Design the front half of a small air distributor worn on the back of a hand. It closes one end of an ABS sleeve and passes air to four finger tubes.

Requirements, with the datum at the centre of the sleeve's mouth, X forwards and Y across:
- The sleeve's socket is 65.5 x 12.5 mm at the mouth with 4.75 mm corners, 8 mm deep, and narrows by 0.08 mm a side. The rear half enters from the other end, so stay within the 8 mm.
- The sleeve's outside is 68.6 x 15.6 mm; nothing may stand out beyond it and catch on sleeves.
- Four rubber tubes, 5.5 mm outside and 3 mm bore, lead away along X at Y = ±8.5 and ±25.5, Z = 0.
- Each air way is at least 1.5 mm wide.
- Pressure up to 120 kPa, suction to 90 kPa, airtight, never opened again.
- 2,000 a year.

Airtight and never opened again points to solvent cement, so the shell is ABS like the sleeve, injection moulded and drawn along its outlets.

A spigot 7.9 mm long fills the socket with 0.05 mm a side for cement and a 0.4 mm lead-in. A 2 mm rim, 68 x 15 mm, stops it at the mouth and stays inside the sleeve's outline. At 120 kPa the air pushes the shell out with 65.5 x 12.5 x 0.12 = 98 N; over about 1,100 mm² of joint that is 0.09 MPa.

The front wall is 1.8 mm thick over a chamber 8.8 mm high. As a long clamped strip it sees 0.12 x 8.8² / (2 x 1.8²) = 1.4 MPa.

Each nipple is 6 mm long and tapers from 3.8 to 3.6 mm, so a 3 mm bore grips it. Its air way is 1.6 mm at the tip and widens inwards for the core pin. A stretched tube swells to about 6.0 mm, so the shroud round its end is 6.1 to 6.3 mm wide inside, and also holds the bonding cement.

The part in build123d (millimetres):

```python
"""Manifold shell. X = 0 is the rim's front face, 2 mm in front of the sleeve's mouth."""

import math
from build123d import *

DRAFT = 0.6
LEAD_IN = 0.4
TUBE_D, TUBE_BORE = 5.5, 3.0
MANIFOLD_W, MANIFOLD_H, MANIFOLD_R, MANIFOLD_WALL = 68.0, 15.0, 6.0, 1.8
RIM_L = 2.0
BAND_L = 16.0
BAND_T = 1.3
OUTLET_PITCH, NIPPLE_L, NIPPLE_IN, SHROUD_D, SHROUD_L = 17.0, 6.0, 0.7, 8.6, 2.5


def profile(points, height=0.0):
    """A closed outline of (x, radius) points, to revolve about an axis along X at that height."""
    with BuildSketch(Plane.XY.offset(height)) as s:
        with BuildLine():
            Polyline(*points, close=True)
        make_face()
    return s.sketch


def rounded(plane, w, h, r):
    with BuildSketch(plane) as s:
        RectangleRounded(w, h, r)
    return s.sketch


def slope(degrees):
    return math.tan(math.radians(degrees))


OUTLETS = [OUTLET_PITCH * k for k in (1.5, 0.5, -0.5, -1.5)]  # index to little finger
BAND_MIDDLE = -RIM_L - BAND_L / 2
SPIGOT_L = BAND_L / 2 - 0.1
SPIGOT_LEAN = SPIGOT_L * slope(DRAFT)


def manifold_section(x, inset):
    return rounded(Plane.YZ.offset(x), MANIFOLD_W - 2 * inset, MANIFOLD_H - 2 * inset, MANIFOLD_R - inset)


def manifold_port(x, y, out, tube, bore):
    """A tapered nipple, 0.8 over the tube's bore, in a short shroud."""
    mouth = tube / 2 + 0.3
    rim = max(SHROUD_D / 2, mouth + 1.2)
    points = [(-0.5, 0), (NIPPLE_L, 0), (NIPPLE_L, bore / 2 + 0.3), (0, bore / 2 + 0.4), (0, mouth), (SHROUD_L, mouth + 0.1), (SHROUD_L, rim - 0.3), (0, rim), (-0.5, rim)]
    return profile([(x + out * u, y + r) for u, r in points])


def manifold_bore(x, y, out, bore):
    r = bore / 2 - NIPPLE_IN
    points = [(NIPPLE_L, 0), (NIPPLE_L, r), (-RIM_L, r + (NIPPLE_L + RIM_L) * slope(DRAFT)), (-RIM_L, 0)]
    return profile([(x + out * u, y + r) for u, r in points])


def make_spigot(root, way_in):
    """What goes into the sleeve, from its shoulder."""
    end = root + way_in * SPIGOT_L
    with BuildPart() as p:
        loft([manifold_section(root, BAND_T), manifold_section(end - way_in * LEAD_IN, BAND_T + SPIGOT_LEAN), manifold_section(end, BAND_T + SPIGOT_LEAN + LEAD_IN)], ruled=True)
    return p.part


with BuildPart() as p:
    loft([manifold_section(-RIM_L, 0), manifold_section(0, 0.3)])
    add(make_spigot(-RIM_L, -1))
    loft([manifold_section(BAND_MIDDLE, BAND_T + MANIFOLD_WALL - 0.1), manifold_section(-MANIFOLD_WALL, BAND_T + MANIFOLD_WALL)], mode=Mode.SUBTRACT)
    for y in OUTLETS:
        revolve(manifold_port(0, y, 1, TUBE_D, TUBE_BORE), Axis((0, y, 0), (1, 0, 0)))
        revolve(manifold_bore(0, y, 1, TUBE_BORE), Axis((0, y, 0), (1, 0, 0)), mode=Mode.SUBTRACT)

result = p.part
```
